The hub carries an encoder's glass code disc on the rear end of a motor shaft, at up to 6000 rpm. 60,000 a year.

Datum: the large end of the shaft's 1:10 cone, 9 mm across; rearward positive. The shaft ends at 7.3, with an M3 thread.
- A fixed 13 mm hole surrounds the hub up to 5.2.
- Glass disc 34 x 13 x 1, bonded with its front face at 10. It is shifted into true by up to 0.1 mm on the turning shaft before the adhesive cures.
- Ring magnet 13 x 8 x 2, bonded behind the disc and read by sensors on a circuit board.
- That board starts at 13.7, and nothing may touch it.
- The M3 screw's head is 5.5 across and 2.7 high with its washer.
- Service must be able to take the hub off without pulling on the glass.

A cone centres without play and locks under one screw, so the hub is taper-bored to match the shaft. Its inner floor stays 0.5 mm clear of the shaft's end, and the cone always seats first.

A locked cone also has to come off. The screw's hole is threaded M4: the M3 screw passes through it, and an M4 screw turned in later pushes on the shaft and lifts the hub.

The barrel is 12 mm across, 0.5 mm clear of the fixed hole all round. The disc lies on a 20 mm flange, 1.2 mm thick, round a 12.8 mm spigot that leaves the 0.2 mm of play needed for centring. A 7.9 mm spigot takes the magnet. The screw's head sinks into a 6.2 mm well and ends level with the hub at 13, 0.7 mm under the board.

All faces are round, so it is turned from bar. Stainless 303 cuts well, doesn't rust in its taper and hardly draws the magnet's field.

The model, in build123d:

```python
"""Disc hub. z runs rearward from the motor's mounting face; the brief's datum, the large end of the cone, lies at z = 84.5."""

from functools import cache
from build123d import *

ROOT = 0.3
REAR_BEARING = (15, 32, 9, 20.4)  # 6002
REAR_BEARING_Z = 75
WAVE_Z = REAR_BEARING_Z + REAR_BEARING[2]
STUB_D, STUB_START, STUB_END, STUB_TAPER = 9, WAVE_Z + 0.5, 91.8, 0.1  # a 1:10 cone centres and locks the disc's hub
HUB_D, HUB_START = 12, 85.8
HUB_FLANGE_D, HUB_FLANGE_T = 20, 1.2
DISC_BORE = 13
DISC_T = 1
DISC_Z = 94.5
DISC_FLOAT = 0.2  # on its seat: the disc is centred on its track to 0.003 while it turns on the shaft, then its UV adhesive is cured
HUB_FLOOR, HUB_SCREW_Z, HUB_WELL_D = STUB_END + 0.5, 94.8, 6.2
HUB_JACK = 4  # an M4 screw in the hub's hole lifts it off the cone
COUNTER = (13, 8, 2)  # ring magnet: outside, bore, height


def outline(corners):
    """A face through corners (x, y) or (x, y, radius)."""
    if sum(a[0] * b[1] - a[1] * b[0] for a, b in zip(corners, [*corners[1:], corners[0]])) < 0:
        corners = corners[::-1]
    with BuildSketch() as sketch:
        with BuildLine():
            FilletPolyline(*[c[:2] for c in corners], radius=[c[2] if len(c) > 2 else 0 for c in corners], close=True)
        make_face()
    return sketch.face()


def revolved(corners):
    """A round body from its half section, corners (r, z) or (r, z, radius)."""
    with BuildPart() as body:
        revolve(Plane.XZ * outline(corners), Axis.Z)
    return body.part


def cone(z, stock=0):
    """The point (r, z) on the encoder's cone."""
    return (STUB_D - STUB_TAPER * (z - STUB_START)) / 2 + stock, z


COUNTER_Z = DISC_Z + DISC_T
HUB_END = COUNTER_Z + COUNTER[2]
HUB_FRONT = [(HUB_D / 2 - 0.3, HUB_START), (HUB_D / 2, HUB_START + 0.3), (HUB_D / 2, DISC_Z - HUB_FLANGE_T, 0.4), (HUB_FLANGE_D / 2, DISC_Z - HUB_FLANGE_T)]
DISC_SEAT_R = (DISC_BORE - DISC_FLOAT) / 2
HUB_BACK = [(COUNTER[1] / 2 - 0.35, HUB_END), (COUNTER[1] / 2 - 0.05, HUB_END - 0.3), (COUNTER[1] / 2 - 0.05, COUNTER_Z), (DISC_SEAT_R - 0.3, COUNTER_Z),
            (DISC_SEAT_R, COUNTER_Z - 0.3), (DISC_SEAT_R, DISC_Z), (HUB_FLANGE_D / 2, DISC_Z)]
HUB_BORE = [cone(HUB_START, 0.3), cone(HUB_START + 0.3), (*cone(HUB_FLOOR), ROOT), (HUB_JACK / 2, HUB_FLOOR)]


@cache
def make_disc_hub():
    with BuildPart() as hub:
        add(revolved([*HUB_BORE[::-1], *HUB_FRONT, *HUB_BACK[::-1], (HUB_WELL_D / 2, HUB_END), (HUB_WELL_D / 2, HUB_SCREW_Z), (HUB_JACK / 2, HUB_SCREW_Z)]))
    return hub.part


result = make_disc_hub()
```
